In a floor sweeper a roller throws grit and litter rearward at about 8.5 m/s through two openings in an upright steel bulkhead. Between the openings stands a strip of bare plate that would catch the throw. This part turns it aside into the openings.

Datum: the bulkhead's front face, on the centre line, at the openings' lower edge.
- The strip is 60 wide. The openings are 156 high.
- A steel hood lies overhead. Its underside is 154 up at the bulkhead and falls by 36 per 100 forward.
- From the datum's height up, the roller's bristles stay 80 away from the bulkhead; stay within 70.
- Wet leaves must not hang on it.
- It stays in the machine for life and is never adjusted.
- 200 a year.

The part is a wedge, and a single fold makes one. I take 2 mm S235, laser-cut and bent to a V, which welds straight to the steel bulkhead and stands up to flying grit.

The legs spread to the full 60 of the strip, so no ledge is left beside the openings. The fold has 4 mm outside radius: leaves slide off it, where a sharp edge would hold them. The nose stands about 37 in front of the bulkhead, giving faces at some 38 degrees to the throw and leaving over 40 to the bristles.

It is 139 high at the fold, and its top edge rises along the legs to 152 at their ends. The hood is 139.7 up above the V's theoretical point, so a plain square top at 139 just passes under it too. But that leaves an open triangle toward the bulkhead, 15 high there: litter that runs along the hood still strikes the bare strip through it, and wet leaves can hang over the legs' top edges. The slope closes the triangle to a slit of 1.6 to 2.1 under the hood, and the laser cuts a slope as easily as a rectangle. The legs' square-cut ends touch the bulkhead with their inner edges, and the outer side opens 1.2 mm for the weld.

CAD program (build123d, mm):

```python
"""Mouth splitter. A wedge in front of the web between the two mouths.

The brief's datum is at (0, 720, 273) here; y runs rearward and z up."""

import math
from build123d import *

PLATE = 4
THIN = 2
FRONT_Y = 286
MID_Y = 720
TUNNEL = [(FRONT_Y + PLATE, 112), (368, 140), (368, 255), (455, 332), (MID_Y, 427)]  # hood over the roller; it ends under the mouths' top edge
MOUTH, MOUTH_Z, BIN_X = (226, 156), 351, 143  # the roller throws through one mouth into each half of the bin
SPLITTER_Y = 680


def tan(a):
    return math.tan(math.radians(a))


def bent(points, radii, shift=0.0):
    """Edges of a path in the XY plane with rounded corners, shifted to its left."""
    p = [Vector(*q) for q in points]
    ways = [(b - a).normalized() for a, b in zip(p, p[1:])]
    lefts = [Vector(-w.Y, w.X) for w in ways]
    edges, last = [], p[0] + lefts[0] * shift
    for i, r in enumerate(radii):
        turn = math.atan2(ways[i].cross(ways[i + 1]).Z, ways[i].dot(ways[i + 1]))
        run, hand = r * math.tan(abs(turn) / 2), math.copysign(1, turn)
        centre = p[i + 1] - ways[i] * run + lefts[i] * hand * r
        arc = [centre + n * (shift - hand * r) for n in (lefts[i], (lefts[i] + lefts[i + 1]).normalized(), lefts[i + 1])]
        edges += [Edge.make_line(last, arc[0]), Edge.make_three_point_arc(*arc)]
        last = arc[2]
    return edges + [Edge.make_line(last, p[-1] + lefts[-1] * shift)]


def strip(points, t, radii=None):
    """The section of a folded sheet: t thick to the left of the path. Without radii every bend has t inside."""
    if radii is None:
        turns = [(Vector(*b) - Vector(*a)).cross(Vector(*c) - Vector(*b)).Z for a, b, c in zip(points, points[1:], points[2:])]
        radii = [2 * t if turn > 0 else t for turn in turns]
    one, other = bent(points, radii), bent(points, radii, t)
    return Face(Wire([*one, Edge.make_line(one[-1] @ 1, other[-1] @ 1), *other[::-1], Edge.make_line(other[0] @ 0, one[0] @ 0)]))


def heading(a, b):
    return math.degrees(math.atan2(b[1] - a[1], b[0] - a[0]))


foot, top = BIN_X - MOUTH[0] / 2, TUNNEL[-1][1] - (MID_Y - SPLITTER_Y) * tan(heading(*TUNNEL[-2:]))
path, sill = [(-foot, MID_Y - 1.2), (0, SPLITTER_Y), (foot, MID_Y - 1.2)], MOUTH_Z - MOUTH[1] / 2
low, high = sill + round(top - sill) - 1, TUNNEL[-1][1] - 2  # the top edge at the fold and at the legs' ends
with BuildPart() as part:
    with BuildSketch(Plane.XY.offset(sill)):
        add(strip(path, THIN))
    extrude(amount=low - sill)
    for leg in bent(path, [2 * THIN])[::2]:  # each leg's top edge rises with the hood, cut square to the sheet
        inward = Vector(-(leg % 0).Y, (leg % 0).X)
        fold, end = sorted((leg @ 0, leg @ 1), key=lambda p: p.Y)
        corners = [(fold.X, fold.Y, low), (end.X, end.Y, low), (end.X, end.Y, high)]
        add(Solid.extrude(Face(Wire.make_polygon(corners)), inward * THIN))

result = part.part
```
